- Lies on a gantry's end plate, above the clamp that grips a drive belt under it, and backs the clamp screws' heads.
- Datum: the clamp's middle, on top of the end plate; y runs along the belt.
- End plate: stainless steel, 4 mm thick. Clearance holes for the clamp's four M3 x 12 screws at x = ±10, y = ±8; M3 threads at x = ±21, y = ±8.
- Clamp: 6.5 mm thick, with M3 threads right through; the screws need at least 5 mm in it and must not stand out below.
- The part must stay put while the clamp screws are loosened to set the belt.
- Room: y = -17 to 19.
- Belt pull: up to 205 N.
- Visible, wiped often; 500 a year.

One plate under all four heads keeps them level and spreads their pressure. It is 2 mm thick: with the 4 mm end plate, an M3 x 12 screw then reaches 6 mm into the clamp and ends 0.5 mm inside it. The belt's 205 N passes from clamp to end plate, so the cover carries only the screws' clamping force.

Four more holes at x = ±21 take screws into the end plate's own threads. They hold the cover while the inner four are slackened. All eight holes are 3.4 mm.

The outline is 52 x 28 mm with 2 mm corners. It leaves 3.3 mm of metal between the outer holes and the ends, and stays inside the room along y. The middle is left plain. A slot there would have no task, and with the end plate closing it below it would be a groove 2 mm deep that holds dirt where a cloth does not reach.

Stainless 304 matches the end plate and needs no paint that wiping or screw heads would chip. It is laser cut, tumbled and passivated.

The model, in CadQuery:

```python
"""Left clamp cover."""

import cadquery as cq

WALL = 2
CLEAR = {3: 3.4, 4: 4.5, 5: 5.5, 6: 6.6}  # ISO 273 clearance holes
CLAMP_HOLES = (16, 20)
COVER_SCREW = 21


def clamp_cover(wide, longer=0):
    return (
        cq.Workplane("XY")
        .center(longer / 2, 0)
        .rect(52 + longer, wide)
        .extrude(WALL)
        .edges("|Z")
        .fillet(2)
        .faces(">Z")
        .workplane(origin=(0, 0, 0))
        .rarray(CLAMP_HOLES[1], CLAMP_HOLES[0], 2, 2)
        .hole(CLEAR[3])
    )


result = (
    clamp_cover(28)
    .faces(">Z")
    .workplane(origin=(0, 0, 0))
    .rarray(2 * COVER_SCREW, CLAMP_HOLES[0], 2, 2)
    .hole(CLEAR[3])
)
```
